This is the backbone of a push actuator. Datum: screw axis, barrel face z=0, z rearward, x toward the motor.

Barrel: 64 register, 3.4 deep; four M5 rods at ±27, ±27. Bearings: 32 outside, z 12 to 32. Retainer: 51.9 across, z 9 to 13, four M4 on PCD 40 at 45°. Rod's carrier: 51 across, comes in to z 6. Screw pulley: 71 across, z 37 to 54.5; 24 hub from z 33. Motor: axis x 79.4, flange z 13, pilot 70x3, four M5 on PCD 90 at 45°, 28 pulley; slides 1.5 inward, 0.8 outward. Cover: carries the rear eye, and so the thrust, on the screw's axis; 159.8x79.8x10, middle x 40, inner face z 57, M4 at x −34.5, 47.6, 114.5, y ±34.5. Board: 18 wide, y 26 to 27.6, springs on top up to y 29, parts underneath; holder M4 at x ±4.5, y 32.6. Lead: clip M4 at x 34, y 2; leaves through the end wall at x 122, y −12, z 28, in a grommet for a 10 hole, which must first pass the lead's plug.

Thrust 1,600 N either way; splashes. 500 yearly.

Barrel, bearings, motor and cover must line up, so I mill the housing from one block of 6061. Spigot, bearing seat and motor seat are cut from the front in one set-up, which keeps screw and motor parallel.

The belt chamber is cut from the back, with 4 mm walls and its floor at z = 21. A 50 mm boss surrounds the bearings and ends at z = 35.5, 1.5 short of the pulley's teeth. That leaves a shoulder 3.5 thick behind the bearings: 1,600 / (π × 32 × 3.5) = 4.5 MPa in shear. The boss is flat at y = 23, so the board passes over it through a 21 x 6 window.

The motor seat is oblong by 2.3 mm, the whole slide, with a seal groove round it. Its 34 mm hole passes the 28 mm pulley even when the motor is 1.5 inward. Six bosses take the cover's screws from behind, and four of them also take the motor's from the front, so the 8 mm floor there needn't hold a thread by itself.

The part in CadQuery (millimetres):

```python
"""Housing. Z runs from the barrel's face to the back, X from the screw to the motor."""

import math
import cadquery as cq

LEAD_IN = 0.5
PITCH = {3: 0.5, 4: 0.7, 5: 0.8, 6: 1, 12: 1.75}
DRILL_PAST = 3  # pitches that a tap drill goes past its thread
SEAL_DEPTH = 1.15
SEAL_WIDTH = 2
CENTRES = 79.4
HOUSING_L, HOUSING_W, HOUSING_T = 164, 84, 67
HOUSING_MID = (HOUSING_L - HOUSING_W) / 2
STEP_Y, STEP_X = 37.5, 13
WALL, RIM, FLOOR_X, CHAMBER_R = 4, 2, 21, 6.5
BOSS_D, BOSS_X, SHOULDER_BORE = 50, 35.5, 27
SPIGOT_D, SPIGOT_H, SPIGOT_PLAY = 64, 3, 0.06
WELL_D, WELL_X = 52, 13.5  # takes the retainer and the retracted carrier
PULLEY_HOLE, MOTOR_SEAT_D, MOTOR_SEAT_DEPTH = 34, 70.1, 3.3
SLACK_TRAVEL, TENSION_TRAVEL = 1.5, 0.8  # the motor slides in to take the belt, and out to tension it
MOTOR_SEAT_Y = CENTRES + (TENSION_TRAVEL - SLACK_TRAVEL) / 2
MOTOR_SEAL_D = 74
WINDOW_W, WINDOW_H, WINDOW_Z = 21, 6, 26  # the encoder board's way in, over the bearings
WINDOW_SILL = WINDOW_Z - WINDOW_H / 2
CLIP_AT = (34, 2)
GROMMET_X, GROMMET_Z, GROMMET_HOLE = 28, -12, 10  # the hole passes the encoder lead's plug
COVER_T = 10
COVER_EDGE = 7.5
COVER_X = HOUSING_T - COVER_T
PORT_SPAN = 54
BEARING, BEARING_X = (12, 32, 10), 12
RETAINER_PCD = 40
MOTOR_PCD = 90
MOTOR_HOLE = MOTOR_PCD / 2 * math.sqrt(0.5)
BOARD_Z = 27.6
HOLDER_W = 10
HOLDER_SCREW_SPAN = 9
COVER_ROW = HOUSING_W / 2 - COVER_EDGE
COVER_BOSSES = ((-COVER_ROW, 4.5), (CENTRES - MOTOR_HOLE, 7.5), (2 * HOUSING_MID + COVER_ROW, 9.5))  # place, radius
COVER_HOLES = [(x, side * COVER_ROW) for x, _ in COVER_BOSSES for side in (1, -1)]
HOLDER_HOLES = [(side * HOLDER_SCREW_SPAN / 2, BOARD_Z + HOLDER_W / 2) for side in (1, -1)]
PORTS = [(a * PORT_SPAN / 2, b * PORT_SPAN / 2) for a, b in ((1, 1), (-1, 1), (-1, -1), (1, -1))]
MOTOR_HOLES = [(CENTRES + a * MOTOR_HOLE, b * MOTOR_HOLE) for a, b in ((1, 1), (-1, 1), (-1, -1), (1, -1))]
COVER_THREAD = 12
MOTOR_THREAD = 11
PORT_THREAD = 11
RETAINER_THREAD = 10
CLIP_THREAD = 10
HOLDER_THREAD = 8


def polar(radius, degrees):
    return radius * math.cos(math.radians(degrees)), radius * math.sin(math.radians(degrees))


RETAINER_HOLES = [polar(RETAINER_PCD / 2, a) for a in (45, 135, 225, 315)]


def from_above(z):
    """A workplane at z for holes that run toward -Z."""
    return cq.Workplane("XY", origin=(0, 0, z))


def from_below(z):
    """A workplane at z for holes that run toward +Z."""
    return cq.Workplane(cq.Plane((0, 0, z), (1, 0, 0), (0, 0, -1)))


def tapped_holes(plane, points, d, depth):
    """Blind threads at the points, with their tap drill running on."""
    threads = plane.pushPoints(points).circle(d / 2).extrude(-depth)
    drills = plane.pushPoints(points).circle((d - PITCH[d]) / 2).extrude(-(depth + DRILL_PAST * PITCH[d]))
    return threads.union(drills)


def belt_chamber():
    """The belt chamber, with six bosses for the cover's and the motor's screws."""
    half_l, half_w = HOUSING_L / 2 - WALL, HOUSING_W / 2 - WALL
    left, right = HOUSING_MID - half_l, HOUSING_MID + half_l
    drop = CHAMBER_R - (half_w - COVER_ROW)  # from a boss's centre to its fillets' centres
    outline = from_above(FLOOR_X).moveTo(left, 0)
    for x, radius in COVER_BOSSES:
        reach = math.sqrt((radius + CHAMBER_R) ** 2 - drop**2)
        k = radius / (radius + CHAMBER_R)
        start, near = (x - reach, half_w), (x - k * reach, COVER_ROW - k * drop)
        far, end = (x + k * reach, COVER_ROW - k * drop), (x + reach, half_w)
        if x == COVER_BOSSES[0][0]:
            start, near = (left, COVER_ROW - reach), (x + k * drop, COVER_ROW - k * reach)
        if x == COVER_BOSSES[-1][0]:
            far, end = (x - k * drop, COVER_ROW - k * reach), (right, COVER_ROW - reach)
        outline = (
            outline.lineTo(*start)
            .tangentArcPoint(near, relative=False)
            .tangentArcPoint(far, relative=False)
            .tangentArcPoint(end, relative=False)
        )
    half = outline.lineTo(right, 0).close().extrude(HOUSING_T - FLOOR_X)
    return half.mirror("XZ", union=True)


def bearing_boss():
    """The bearing boss, flat under the encoder board."""
    half_flat = math.sqrt((BOSS_D / 2) ** 2 - WINDOW_SILL**2)
    return (
        from_above(FLOOR_X)
        .moveTo(-half_flat, WINDOW_SILL)
        .threePointArc((0, -BOSS_D / 2), (half_flat, WINDOW_SILL))
        .close()
        .extrude(BOSS_X - FLOOR_X)
    )


spigot = (
    cq.Workplane("XY")
    .circle((SPIGOT_D - SPIGOT_PLAY) / 2)
    .extrude(-SPIGOT_H)
    .faces("<Z")
    .edges()
    .chamfer(LEAD_IN)
)
step = (
    cq.Workplane("XY")
    .box(HOUSING_L, HOUSING_W, STEP_X, centered=(False, True, False))
    .translate((STEP_Y, 0, 0))
)
housing = (
    cq.Workplane("XY")
    .center(HOUSING_MID, 0)
    .rect(HOUSING_L, HOUSING_W)
    .extrude(HOUSING_T)
    .cut(step)
    .union(spigot)
)

# Belt chamber, cover seat and bearing boss
cover_seat = (
    from_above(COVER_X)
    .center(HOUSING_MID, 0)
    .rect(HOUSING_L - 2 * RIM, HOUSING_W - 2 * RIM)
    .extrude(COVER_T)
    .edges("|Z")
    .fillet(COVER_EDGE - RIM)
)
housing = (
    housing.cut(belt_chamber())
    .cut(cover_seat)
    .faces(">Z")
    .edges("not (<X or >X or <Y or >Y)")
    .chamfer(LEAD_IN)
    .union(bearing_boss())
)

# Well, H7 bearing seat and shoulder
seat_end = BEARING_X + 2 * BEARING[2]
bores = (
    cq.Workplane("XZ")
    .polyline(
        [
            (0, -SPIGOT_H),
            (WELL_D / 2 + LEAD_IN, -SPIGOT_H),
            (WELL_D / 2, -SPIGOT_H + LEAD_IN),
            (WELL_D / 2, WELL_X),
            (BEARING[1] / 2 + LEAD_IN, WELL_X),
            (BEARING[1] / 2, WELL_X + LEAD_IN),
            (BEARING[1] / 2, seat_end),
            (SHOULDER_BORE / 2, seat_end),
            (SHOULDER_BORE / 2, BOSS_X),
            (0, BOSS_X),
        ]
    )
    .close()
    .revolve(360, (0, 0, 0), (0, 1, 0))
)
housing = housing.cut(bores).cut(tapped_holes(from_below(WELL_X), RETAINER_HOLES, 4, RETAINER_THREAD))

# Motor seat, oblong to tension the belt, and its O-ring's groove
motor_seat = (
    from_above(STEP_X)
    .center(MOTOR_SEAT_Y, 0)
    .slot2D(SLACK_TRAVEL + TENSION_TRAVEL + MOTOR_SEAT_D, MOTOR_SEAT_D)
    .extrude(MOTOR_SEAT_DEPTH)
)
seal_groove = (
    from_above(STEP_X)
    .center(MOTOR_SEAT_Y, 0)
    .circle(MOTOR_SEAL_D / 2 + SEAL_WIDTH)
    .circle(MOTOR_SEAL_D / 2)
    .extrude(SEAL_DEPTH)
)
pulley_hole = from_above(STEP_X).center(CENTRES, 0).circle(PULLEY_HOLE / 2).extrude(FLOOR_X - STEP_X)
housing = (
    housing.cut(motor_seat)
    .cut(seal_groove)
    .cut(pulley_hole)
    .cut(tapped_holes(from_below(STEP_X), MOTOR_HOLES, 5, MOTOR_THREAD))
)

# Blind threads for tie rods, cover, clip and the board's holder
housing = (
    housing.cut(tapped_holes(from_below(0), PORTS, 5, PORT_THREAD))
    .cut(tapped_holes(from_above(COVER_X), COVER_HOLES, 4, COVER_THREAD))
    .cut(tapped_holes(from_above(FLOOR_X), [CLIP_AT], 4, CLIP_THREAD))
    .cut(tapped_holes(from_above(FLOOR_X), HOLDER_HOLES, 4, HOLDER_THREAD))
)

# Ways of the encoder board and its lead
window = from_above(FLOOR_X).center(0, WINDOW_Z).slot2D(WINDOW_W, WINDOW_H).extrude(-FLOOR_X - SPIGOT_H)
grommet_hole = (
    cq.Workplane("YZ", origin=(HOUSING_MID + HOUSING_L / 2, GROMMET_Z, GROMMET_X))
    .circle(GROMMET_HOLE / 2)
    .extrude(-(WALL + 1))
)
housing = housing.cut(window).cut(grommet_hole)

result = housing
```
